This part closes a servo motor's rear end, carries the rotor's fixed bearing, and houses brake and encoder. Datum: joint face on the axis, z rearward, y up, in mm.

- Motor body: bore 103 H7, 115 square; four M5 tie screws at (±50, ±28.5).
- Bearing 47 × 14: z −12 to 2, concentric within 0.03; thrust 370 N.
- Brake: flange 84 across on z = 5; four M4 screws on a 76 circle, at 45°.
- Encoder plate: M4 at (±48, 0), z = 46. The encoder ends at z = 76.
- Earth screw: M4 at (15, 46), z = 44.
- Connectors on top, y = 57.5: 26 square, M3 on a 19.8 square, at x −15, z 24 and x 15, z 58.5.
- Stator's plug socket, 21.6 × 6, reaches rearward to z = 11 at (−2, 40.75).
- M8 heads, 13 across, pass outside on the diagonals at radius 65.
- A flat cover closes the tail.
- Hosed down; 3,000 a year.

So many seats on one floor suit a die casting in A380: a cup, 77 mm long, open to the tail. The outside has 0.6° of draft and the inside 1.2°, so the wall grows from 3 mm at the mouth to about 3.8 mm at the floor.

The bearing sits in a hub that reaches 17.5 mm ahead of the joint, which leaves the cup to the brake. A 40 mm lip behind the bearing and a ring groove ahead of it take thrust both ways. Spigot and seat are turned after casting, for the 0.03 mm; the spigot has an O-ring groove.

Columns rise from the floor to the plate's and the earth lead's screws. Ribs 6 mm wide carry eight M3 threads for the cover. Ribs under the roof also keep the connectors' screw holes blind, so water cannot follow them in.

The notched corners stay inside 57.4 mm radius, so the M8 heads pass. A 26 × 9 mm window lets the stator's socket through.

The part in build123d (millimetres):

```python
"""Rear housing.

z = 0 is the joint face. Names that end in _AT are distances behind the gearbox's output face, which lies 295 ahead of the joint face.
"""

import functools
from math import copysign, cos, hypot, radians, sin, tan
from build123d import *

LEAD_IN = 0.6
PILOT_PLAY = 0.01
RING_PLAY = 0.1
PITCH = {3: 0.5, 4: 0.7, 5: 0.8, 8: 1.25, 10: 1.5, 16: 1.5}
CLEAR = {3: 3.4, 4: 4.5, 5: 5.5, 8: 9, 10: 11}
BEARINGS = {6207: (35, 72, 17), 6205: (25, 52, 15), 6204: (20, 47, 14), 6203: (17, 40, 12)}  # bore, outside, width
BORE_RINGS = {72: (75, 2.5, 6.4), 47: (49.5, 1.75, 4.4), 40: (42.5, 1.75, 3.9)}  # DIN 472: groove, thickness, width
CORD_GROOVE = 2.7
CORD_DEPTH = 1.5
TIE_SPOT = 10.5
TIE_GLAND = (7.4, 2)
MOTOR_FACE_AT = 154.5
TAPPED = {3: (5, 5.8), 4: (9, 10.5), 5: (8.5, 9.8), 8: (15.5, 18), 10: (24.5, 27)}  # depth of thread and of hole
ADAPTER_TAPPED = (5.8, 6.6)
FLANGE_D, FLANGE_THICK, FLANGE_GASKET = 160, 12, 0.5
FLANGE_AT = MOTOR_FACE_AT + FLANGE_GASKET
FRAME, PAD, TUBE_D = 115, 74, 113
SHIELD_LENGTH, BODY_LENGTH, REAR_LENGTH = 12, 116, 77
SHIELD_AT = FLANGE_AT + FLANGE_THICK
BODY_AT = SHIELD_AT + SHIELD_LENGTH
REAR_AT = BODY_AT + BODY_LENGTH
TAIL_AT = REAR_AT + REAR_LENGTH
REAR_DRAFT = 0.6
CONNECTORS = [(-15, 319), (15, 353.5)]  # power and feedback: across, and behind the output face
ADAPTER_SCREWS = 19.8
ROOF_HOLE, ROOF_BUSH = 12, 4.5  # hole and grip of the grommet under a connector
DIE_STOCK = 0.5
DIE_FILLET = 0.6
POCKET_DRAFT = 1.2
COLUMN = 8
TIES = [(x, y) for x in (-50, 50) for y in (-28.5, 28.5)]
SPIGOT_LENGTH = 6
BODY_BORE = 103
REAR_FLOOR, REAR_WALL, REAR_ROOF, REAR_HUB, REAR_LIP = 5, 3, 54.3, 56, 40
RIB, RIB_REACH, RIB_DRAFT = 6, 52.5, 0.6
HEADER = (-2, 40.75)
FLOOR_WINDOW = (26, 9, 3)
BRAKE_FLANGE = 84
BRAKE_CIRCLE = 76
BRAKE_SCREWS = [(BRAKE_CIRCLE / 2 * cos(radians(a)), BRAKE_CIRCLE / 2 * sin(radians(a))) for a in (45, 135, 225, 315)]
LEDGES = [(-48, 0), (48, 0)]
LEDGE_AT = 341
EARTH = (15, 46)
EARTH_AT = 339
ROOF_SCREWS = [(side * (CONNECTORS[1][0] + ADAPTER_SCREWS / 2), y) for side in (-1, 1) for y in (-RIB_REACH, RIB_REACH)]
SIDE_SCREWS = [(x, y) for x in (-RIB_REACH, RIB_REACH) for y in (-16, 16)]
REAR_COVER_SCREWS = ROOF_SCREWS + SIDE_SCREWS
REAR_BEARING_AT = 283
REAR_LOCK_AT = REAR_BEARING_AT - RING_PLAY - BORE_RINGS[47][1]
GAP_SHIM_AT = REAR_BEARING_AT + BEARINGS[6204][2]
REAR_GROOVE = (BODY_BORE - 2 * CORD_DEPTH, -1.3 - CORD_GROOVE, CORD_GROOVE)
REAR_SEAT, REAR_HUB_END, REAR_SEAT_END = BEARINGS[6204][1], REAR_BEARING_AT - 5.5 - REAR_AT, GAP_SHIM_AT - REAR_AT
HUB_GROOVE = (BORE_RINGS[47][0], REAR_LOCK_AT - REAR_AT, BORE_RINGS[47][1] + RING_PLAY)


def chamfered(corners):
    """An outline of corners (diameter, z, chamfer) as points (diameter, z), with its chamfers cut."""
    points = []
    for k, (d, z, *edge) in enumerate(corners):
        for other in (corners[k - 1], corners[(k + 1) % len(corners)]) if edge else ():
            share = edge[0] / hypot((other[0] - d) / 2, other[1] - z)
            points.append((d + (other[0] - d) * share, z + (other[1] - z) * share))
        if not edge:
            points.append((d, z))
    return points


def half_section(corners, plane=Plane.XZ):
    with BuildSketch(plane) as section:
        Polygon(*[(d / 2, z) for d, z in chamfered(corners)], align=None)
    return section.sketch


def hollow(corners):
    """The half section of a bore, closed along the axis."""
    return half_section([(0, corners[0][1]), *corners, (0, corners[-1][1])])


def band(inner, outer, z, width, edge=0):
    """The half section of a plain ring."""
    return half_section([(d, at, edge) if edge else (d, at) for d, at in ((inner, z), (outer, z), (outer, z + width), (inner, z + width))])


def rounded(corners, plane=Plane.XY):
    """An outline of corners (x, y, radius)."""
    with BuildSketch(plane) as outline:
        Polygon(*[corner[:2] for corner in corners], align=None)
        for x, y, radius in corners:
            if radius:
                fillet(outline.vertices().sort_by_distance((x, y, 0))[0], radius)
    return outline.sketch


def both_sides(corners):
    """The corners of a right half, from the bottom up, and those of the left half after them."""
    return [*corners, *[(-x, y, radius) for x, y, radius in reversed(corners)]]


def four_sides(corners):
    return [(x * c - y * s, x * s + y * c, radius) for c, s in ((1, 0), (0, 1), (-1, 0), (0, -1)) for x, y, radius in corners]


def tapped_hole(d, depths=None):
    """A blind tapped hole from z = 0 downward, with the drill's point."""
    thread, hole = depths or TAPPED[d]
    core = round(d - PITCH[d] + 0.01, 1)
    with BuildPart() as tool:
        revolve(half_section([(0, 0), (d, 0), (d, -thread), (core, -thread), (core, -hole), (0, -hole - core / 2 * tan(radians(20)))]), Axis.Z)
    return tool.part


def sharp_edges(part, inside):
    """The inside or the outside corners of a solid, for a casting's fillets."""
    normals = {}
    for face in part.faces():
        for edge in face.edges():
            normals.setdefault(edge, []).append(face.normal_at(edge @ 0.5))
    return [edge for edge, pair in normals.items()
            if len(pair) == 2 and pair[0].get_angle(pair[1]) > 25 and part.solid().is_inside(edge @ 0.5 + (pair[0] - pair[1]).normalized() * 0.05) == inside]


UP, DOWN = (Align.CENTER, Align.CENTER, Align.MIN), (Align.CENTER, Align.CENTER, Align.MAX)


def frame_corners(grow=0, edge=1, notch=1.5):
    """The motor's square with its four notched corners; the notch's bottom follows the tube round the stator."""
    half, pad = FRAME / 2 + grow, PAD / 2 + grow
    step = ((TUBE_D / 2 + grow) ** 2 - pad ** 2) ** 0.5
    return four_sides([(half, pad, edge), (step, pad, notch), (pad, step, notch), (pad, half, edge)])


REAR_GROWTH = (REAR_LENGTH + DIE_STOCK) * tan(radians(REAR_DRAFT))


def rear_opening():
    """The inside of the rear housing at its mouth."""
    half, pad = FRAME / 2 + REAR_GROWTH - REAR_WALL, PAD / 2 + REAR_GROWTH - REAR_WALL
    step = ((TUBE_D / 2 + REAR_GROWTH - REAR_WALL) ** 2 - pad ** 2) ** 0.5
    return both_sides([(pad, -half, 2), (pad, -step, 3), (step, -pad, 3), (half, -pad, 3), (half, pad, 3), (step, pad, 3), (pad, step, 3), (pad, REAR_ROOF, 2)])


@functools.cache
def rear_casting():
    """The rear housing as it leaves the die: a cup whose floor carries spigot, bearing hub and brake."""
    mouth, floor = Plane.XY.offset(REAR_LENGTH + DIE_STOCK), REAR_FLOOR + DIE_STOCK
    with BuildPart() as casting:
        with BuildSketch(mouth):
            add(rounded(frame_corners(REAR_GROWTH, 1.8)))
        extrude(amount=-REAR_LENGTH - 2 * DIE_STOCK, taper=REAR_DRAFT)
        with BuildSketch(mouth), Locations((0, FRAME / 2)):  # stock on the connectors' face
            RectangleRounded(PAD - 2, 2 * (REAR_GROWTH + DIE_STOCK), 1.2)
        extrude(amount=-REAR_LENGTH - 2 * DIE_STOCK, taper=REAR_DRAFT)
        # Room, with ribs and columns for the screws of cover, encoder plate and earth lead
        with BuildPart(mode=Mode.SUBTRACT):
            extrude(rounded(rear_opening(), mouth), floor - REAR_LENGTH - DIE_STOCK, taper=POCKET_DRAFT)
            # The ribs under the roof also keep the connectors' screw holes blind
            ribs = [((x, y), TAIL_AT + DIE_STOCK, copysign(90, y)) for x, y in ROOF_SCREWS] + [((x, y), TAIL_AT + DIE_STOCK, 90 - copysign(90, x)) for x, y in SIDE_SCREWS]
            ribs += [((across - copysign(ADAPTER_SCREWS / 2, across), RIB_REACH), at + (ADAPTER_SCREWS + RIB) / 2, 90) for across, at in CONNECTORS]
            for spot, at, turn in ribs:
                with BuildSketch(Plane.XY.offset(at - REAR_AT)), Locations(Location(spot, turn)), Locations((RIB / 2, 0)):
                    RectangleRounded(2 * RIB, RIB, 1.8)
                extrude(amount=REAR_AT + floor - at, taper=-RIB_DRAFT, mode=Mode.SUBTRACT)
            for spot, at, turn in ((LEDGES[0], LEDGE_AT, 180), (LEDGES[1], LEDGE_AT, 0), (EARTH, EARTH_AT, 90)):
                with BuildSketch(Plane.XY.offset(at - REAR_AT)), Locations(Location(spot, turn)):
                    Circle(COLUMN / 2)
                    Rectangle(2 * COLUMN, REAR_WALL, align=(Align.MIN, Align.CENTER))
                extrude(amount=REAR_AT + floor - at, taper=-POCKET_DRAFT, mode=Mode.SUBTRACT)
        # Spigot, bearing hub and bosses for the brake screws
        front = -SPIGOT_LENGTH - DIE_STOCK
        revolve(half_section([(94, 0), (BODY_BORE + 1.4, 0), (BODY_BORE + 1, front), (95, front)]), Axis.Z)
        revolve(hollow([(REAR_HUB + 1, 0), (REAR_HUB, REAR_HUB_END - DIE_STOCK)]), Axis.Z)
        with Locations(*BRAKE_SCREWS):
            Cone(4, 4.5, 4, align=DOWN)
        revolve(hollow([(REAR_SEAT - 1, REAR_HUB_END - DIE_STOCK), (REAR_SEAT - 2.4, REAR_SEAT_END - DIE_STOCK), (REAR_LIP - 1, REAR_SEAT_END - DIE_STOCK), (REAR_LIP - 1.6, floor)]),
                Axis.Z, mode=Mode.SUBTRACT)
        fillet(sharp_edges(casting.part, inside=True), DIE_FILLET)
    return casting.part


def connector_plane(across, at):
    """The top of the rear housing under a connector, with x toward the tail."""
    return Plane((across, FRAME / 2, at - REAR_AT), x_dir=(0, 0, 1), z_dir=(0, 1, 0))


with BuildPart() as housing:
    add(rear_casting())
    split(bisect_by=Plane.XY.offset(REAR_LENGTH), keep=Keep.BOTTOM)
    split(bisect_by=Plane.ZX.offset(FRAME / 2), keep=Keep.BOTTOM)
    # Joint face, spigot with its O-ring groove, and the seat of the 6204 with its ring groove
    revolve(half_section([(FLANGE_D, 0), (BODY_BORE - PILOT_PLAY, 0), (BODY_BORE - PILOT_PLAY, -SPIGOT_LENGTH, LEAD_IN), (90, -SPIGOT_LENGTH), (90, -SPIGOT_LENGTH - 2), (FLANGE_D, -SPIGOT_LENGTH - 2)]),
            Axis.Z, mode=Mode.SUBTRACT)
    revolve(band(REAR_GROOVE[0], BODY_BORE + 2, *REAR_GROOVE[1:]), Axis.Z, mode=Mode.SUBTRACT)
    split(bisect_by=Plane.XY.offset(REAR_HUB_END), keep=Keep.TOP)
    revolve(hollow([(REAR_SEAT + 2 * LEAD_IN, REAR_HUB_END), (REAR_SEAT, REAR_HUB_END + LEAD_IN), (REAR_SEAT, REAR_SEAT_END), (REAR_LIP, REAR_SEAT_END), (REAR_LIP, REAR_FLOOR),
                    (BRAKE_FLANGE, REAR_FLOOR), (BRAKE_FLANGE, REAR_FLOOR + 1)]), Axis.Z, mode=Mode.SUBTRACT)
    revolve(band(0, *HUB_GROOVE), Axis.Z, mode=Mode.SUBTRACT)
    # Screw holes
    with Locations(*[(x, y, REAR_FLOOR) for x, y in TIES]):
        Cylinder(TIE_SPOT / 2, REAR_LENGTH, align=UP, mode=Mode.SUBTRACT)
        Cylinder(CLEAR[5] / 2, REAR_FLOOR, align=DOWN, mode=Mode.SUBTRACT)
    with Locations(*TIES):
        Cylinder(TIE_GLAND[0] / 2, TIE_GLAND[1], align=UP, mode=Mode.SUBTRACT)
    with Locations(*[(x, y, REAR_FLOOR) for x, y in BRAKE_SCREWS]):
        Cylinder(2, REAR_FLOOR + 4, align=DOWN, mode=Mode.SUBTRACT)
    with Locations(*[(x, y, LEDGE_AT - REAR_AT) for x, y in LEDGES], (*EARTH, EARTH_AT - REAR_AT)):
        add(tapped_hole(4), mode=Mode.SUBTRACT)
    with Locations(*[(x, y, REAR_LENGTH) for x, y in REAR_COVER_SCREWS]):
        add(tapped_hole(3), mode=Mode.SUBTRACT)
    # Window for the stator's header
    with BuildSketch(Plane.XY.offset(-DIE_STOCK - 1)), Locations(HEADER):
        RectangleRounded(*FLOOR_WINDOW)
    extrude(amount=REAR_FLOOR + 3, mode=Mode.SUBTRACT)
    for connector in CONNECTORS:
        with Locations(connector_plane(*connector)):
            Cylinder(ROOF_HOLE / 2, ROOF_BUSH + 1, align=DOWN, mode=Mode.SUBTRACT)
            with GridLocations(ADAPTER_SCREWS, ADAPTER_SCREWS, 2, 2):
                add(tapped_hole(3, ADAPTER_TAPPED), mode=Mode.SUBTRACT)

result = housing.part
```
